- Closes the open ends of a drone's skid tubes and payload bars, so that dirt stays out and no hard edge catches hands or turf.
- Tubes: 8 mm outside, 6 mm inside, cut square with a 0.5 mm chamfer; aluminium or glass fibre.
- Must stay on through vibration and landings, yet come off by hand when a tube is changed.
- A skid tube's axis lies 9.5 mm above the ground; the cap should not touch flat ground.
- Outdoors: sun, wet grass, grit.
- Needed: 24,000 a year.

Holding by grip alone and coming off by hand asks for an elastic part, so the cap is moulded in TPE and needs no glue or screw.

The bore is 7.6 mm. On an 8 mm tube it stretches by 0.4 / 7.6, about 5%, and grips along a 10 mm skirt. The mouth opens to 8.4 mm over the first 0.8 mm, so the cap starts onto the tube without being spread first.

Outside, it is 10.4 mm across at the rim and tapers by 0.4 mm to the closed end, which helps it leave the mould. On a skid this leaves about 4 mm above flat ground. The end is 2 mm thick to cover the tube's edge, and its rim is rounded to 1.8 mm so that it slides over turf.

The model, in build123d:

```python
"""Tube cap."""

from functools import cache
from build123d import *

ON_FLOOR = (Align.CENTER, Align.CENTER, Align.MIN)
LEAD_IN = 0.4  # chamfer at the mouths of bores


def turned(profile):
    """A round fitting from its half section (radius, height)."""
    with BuildPart() as part:
        with BuildSketch(Plane.XZ):
            Polygon((0, profile[0][1]), *profile, (0, profile[-1][1]), align=None)
        revolve(axis=Axis.Z)
    return part.part


TUBE_CAP_D, TUBE_CAP_L, TUBE_CAP_END, TUBE_CAP_BORE = 10.4, 12, 2, 7.6


def tube_cap_bore():
    r, rim = TUBE_CAP_BORE / 2, TUBE_CAP_END - TUBE_CAP_L
    return turned([(r + LEAD_IN, rim), (r, rim + 2 * LEAD_IN), (r, 0)])


@cache
def make_tube_cap():
    """z = 0 meets the tube's end; the skirt reaches down."""
    with BuildPart() as cap:
        with Locations((0, 0, TUBE_CAP_END - TUBE_CAP_L)):
            Cone(TUBE_CAP_D / 2, TUBE_CAP_D / 2 - 0.2, TUBE_CAP_L, align=ON_FLOOR)
        fillet(cap.edges().sort_by(Axis.Z)[-1], 1.8)
        add(tube_cap_bore(), mode=Mode.SUBTRACT)
    return cap.part


result = make_tube_cap()
```
